Two servos that lift a robot arm stand back to back on its turntable, and this part carries them. Measure from the top of the turning hub, x forward: the hub has a 7.9 × 1.3 mm spigot and four M3 screw holes on a 14 mm circle, for screws with thin heads 1.3 mm high, and a 42 mm bearing lies 0.2 mm below its top, under a 35 mm shim ring that fills this gap. The servos' shafts lie across the arm at z = 38.7. Their cases are 24.7 mm wide and end at z = 3.6, with outer faces at y = ±34.6. Each face has M2 threads at x = ±10.25, z = 30.4 and 9.7, and a panel 13.8 mm wide that stands 1.5 mm proud. The arm's fork swings outside, from level in front over the top to level behind, its inner faces at y = ±37.45, within 29 mm of the shafts and never more than 14 mm below them. The web that joins its legs lies 23 mm from the shafts. Two elastic bands, 3 × 1 mm, pull up from the rear at y = ±5, and a 6.5 mm cable sleeve is tied down at (−18.5, 23). Stall loads are 5.88 N m about the shafts and 2.94 N m about the hub. Make 2,000 a year.

The servos need a floor on the hub and a wall outside each case, which is one folded piece. I use 2 mm 5052-H32, since it takes the stall torque of two servos; it is cut by laser, folded, then drilled for the servo screws and anodised. Between floor and cases 3.6 − 2 = 1.6 mm remains, so the hub's screws must have the thin 1.3 mm heads.

Each cheek is split by a 14.2 mm slot for the servo's raised panel and rounded out to 10.3 mm radius for the horn. Outside the cheeks only 37.45 − 36.6 = 0.85 mm remains to the fork. The upper screws lie in its sweep, so they are countersunk; the lower ones can keep plain heads, since these begin 29 − 1.9 = 27.1 mm below the shaft and the fork comes no lower than 14 mm.

Tabs at front and rear carry T-shaped hooks. The rear pair is bent up 30° so that a band can pass between hook and bearing. Two 3 × 2 mm slots hold the sleeve's tie. The floor round the hub is the most stressed place and needs a stall test.

The model, in CadQuery:

```python
"""Cradle."""

import math
import cadquery as cq

SHOULDER_Z = 122
T, PLATE = 1.5, 3  # brackets; base plate, upper deck, display strap and roll bracket
STOUT = 2  # cradle and shoulder yoke, which take the torque of two servos: 0.5 thicker than the other brackets
M2_HOLE = 2.2
M3_HOLE = 3.2
M2_SINK = 3.8
SERVO_FACE = 16
CASE_HOLE_Y = 10.25
NEAR_HOLE = 8.3
FRONT_HOLE = 29
HORN_PCD = 14
HORN_ROOM = 10.3  # radius that brackets leave round a horn
BASE_SLEEVE = 6.5
TIE_SLOT = (3, 2)
LOWER_STANDOFF = 16
UPPER_STANDOFF = 13
BOARD_T = 1.6
PILLAR_H = 34
BEARING_H = 11
SHIM = 0.2
BOARD_Z = PLATE + LOWER_STANDOFF
DECK_Z = BOARD_Z + BOARD_T + UPPER_STANDOFF
TOP_Z = DECK_Z + T + PILLAR_H
BEARING_TOP = TOP_Z + PLATE + BEARING_H
CRADLE_Z = BEARING_TOP + SHIM
TWIN_Y = 18.6  # middle of each shoulder servo
CRADLE_X, CRADLE_DROP, CRADLE_CHAMFER, CRADLE_TAB = 22, 4, 2.5, (27.5, 10.5)
PANEL_SLOT = 7.1  # half the slot that a servo's front panel stands in
CRADLE_PILOT = 8
CRADLE_HOOK = (24.5, 4.2)  # root and length of the hooks' necks in each tab
HOOK_LIFT, HOOK_RELIEF = 30, 1  # the rear hooks are bent up, from just past their roots, so that a band passes over the bearing
CRADLE_TIE = (-18.5, 23)  # between the tie's two slots
CRADLE_AXIS, CRADLE_IN = SHOULDER_Z - CRADLE_Z, TWIN_Y + SERVO_FACE
HOOK_PITCH, HOOK_NECK, HOOK_HEAD, HOOK_GAP = 10, 3.4, (8.6, 2.6), 1.4  # T hooks
SIDES = (1, -1)
HOOK_CREASE = HOOK_RELIEF - CRADLE_HOOK[0]
LIFTED_NECK = CRADLE_HOOK[1] - HOOK_RELIEF - math.radians(HOOK_LIFT) * 1.4 * STOUT


def both(*corners):
    """Corners on the +y side, followed by their mirror images."""
    return [*corners, *[(x, -y) for x, y in reversed(corners)]]


def span(x0, x1, y0, y1, radius=0):
    """A piece of the floor between two x and two y."""
    piece = (
        cq.Workplane("XY")
        .center((x0 + x1) / 2, (y0 + y1) / 2)
        .rect(abs(x1 - x0), abs(y1 - y0))
        .extrude(STOUT)
    )
    return piece.edges("|Z").fillet(radius) if radius else piece


def hook(root, neck, way, y):
    """A flat T hook that grows from x = root along way (1 or -1)."""
    head_w, head_l = HOOK_HEAD
    tip = root + way * neck
    return span(root, tip, y - HOOK_NECK / 2, y + HOOK_NECK / 2).union(
        span(tip, tip + way * head_l, y - head_w / 2, y + head_w / 2, 0.6)
    )


def make_floor():
    edge = CRADLE_IN - STOUT
    tab_x, tab_y = CRADLE_TAB
    root = tab_y + tab_x - CRADLE_X
    floor = (
        cq.Workplane("XY")
        .polyline(both((tab_x, tab_y), (CRADLE_X, root), (CRADLE_X, edge), (-CRADLE_X, edge), (-CRADLE_X, root), (-tab_x, tab_y)))
        .close()
        .extrude(STOUT)
        .edges("|Z")
        .edges(cq.selectors.BoxSelector((-tab_x - 1, -root - 1, -1), (tab_x + 1, root + 1, STOUT + 1)))
        .fillet(1)
    )
    floor = floor.pushPoints([(0, 0)]).circle(CRADLE_PILOT / 2).cutThruAll()
    floor = floor.polarArray(HORN_PCD / 2, 45, 360, 4).circle(M3_HOLE / 2).cutThruAll()

    ties = (
        cq.Workplane("XY")
        .center(*CRADLE_TIE)
        .rarray(1, BASE_SLEEVE + TIE_SLOT[1], 1, 2)
        .rect(*TIE_SLOT)
        .extrude(STOUT)
        .edges("|Z")
        .fillet(0.3)
    )
    floor = floor.cut(ties)

    # windows round the hooks
    start, neck = CRADLE_HOOK
    end = start - neck - HOOK_HEAD[1] - HOOK_GAP
    half = HOOK_PITCH / 2 + HOOK_HEAD[0] / 2 + HOOK_GAP
    for i in SIDES:
        floor = floor.cut(span(i * start, i * end, -half, half, 0.8))

    for y in (HOOK_PITCH / 2, -HOOK_PITCH / 2):
        floor = floor.union(hook(start, neck, -1, y))
        # the rear hooks leave the floor at the crease
        stub = span(-start, HOOK_CREASE, y - HOOK_NECK / 2, y + HOOK_NECK / 2)
        bend = (
            cq.Workplane("YZ", origin=(HOOK_CREASE, 0, 0))
            .center(y, STOUT / 2)
            .rect(HOOK_NECK, STOUT)
            .revolve(HOOK_LIFT, (1, 1.5 * STOUT), (0, 1.5 * STOUT))
        )
        lifted = hook(HOOK_CREASE, LIFTED_NECK, 1, y).rotate(
            (HOOK_CREASE, 0, 2 * STOUT), (HOOK_CREASE, 1, 2 * STOUT), -HOOK_LIFT
        )
        floor = floor.union(stub).union(bend).union(lifted)
    return floor


def make_wing():
    """The upright at +x and +y, with its bend and a lap of the floor."""
    edge, crease, top = CRADLE_IN - STOUT, 2 * STOUT, CRADLE_AXIS - CRADLE_DROP
    out = CRADLE_IN + STOUT
    wing = (
        cq.Workplane("YZ", origin=(PANEL_SLOT, 0, 0))
        .moveTo(edge - 1, 0)
        .lineTo(edge, 0)
        .tangentArcPoint((out, crease), relative=False)
        .lineTo(out, top)
        .lineTo(CRADLE_IN, top)
        .lineTo(CRADLE_IN, crease)
        .tangentArcPoint((edge, STOUT), relative=False)
        .lineTo(edge - 1, STOUT)
        .close()
        .extrude(CRADLE_X - PANEL_SLOT)
        .edges(">X and >Z")
        .chamfer(CRADLE_CHAMFER)
    )
    wing = (
        wing.edges("|Y")
        .edges(
            cq.selectors.BoxSelector(
                (CRADLE_X - CRADLE_CHAMFER - 0.5, edge, top - CRADLE_CHAMFER - 0.5),
                (CRADLE_X + 0.5, out + 1, top + 0.5),
            )
        )
        .fillet(1)
    )
    horn = cq.Workplane("XZ", origin=(0, 0, CRADLE_AXIS)).circle(HORN_ROOM).extrude(-out - 1)
    outside = cq.Plane(origin=(0, out, CRADLE_AXIS), xDir=(1, 0, 0), normal=(0, 1, 0))  # its y points down
    return (
        wing.cut(horn)
        .copyWorkplane(cq.Workplane(outside))
        .pushPoints([(CASE_HOLE_Y, NEAR_HOLE)])
        .cskHole(M2_HOLE, M2_SINK, 90)
        .pushPoints([(CASE_HOLE_Y, FRONT_HOLE)])
        .hole(M2_HOLE)
    )


def make_cradle():
    cradle, wing = make_floor(), make_wing()
    for upright in (wing, wing.mirror("YZ")):
        cradle = cradle.union(upright).union(upright.mirror("XZ"))
    return cradle


result = make_cradle()
```
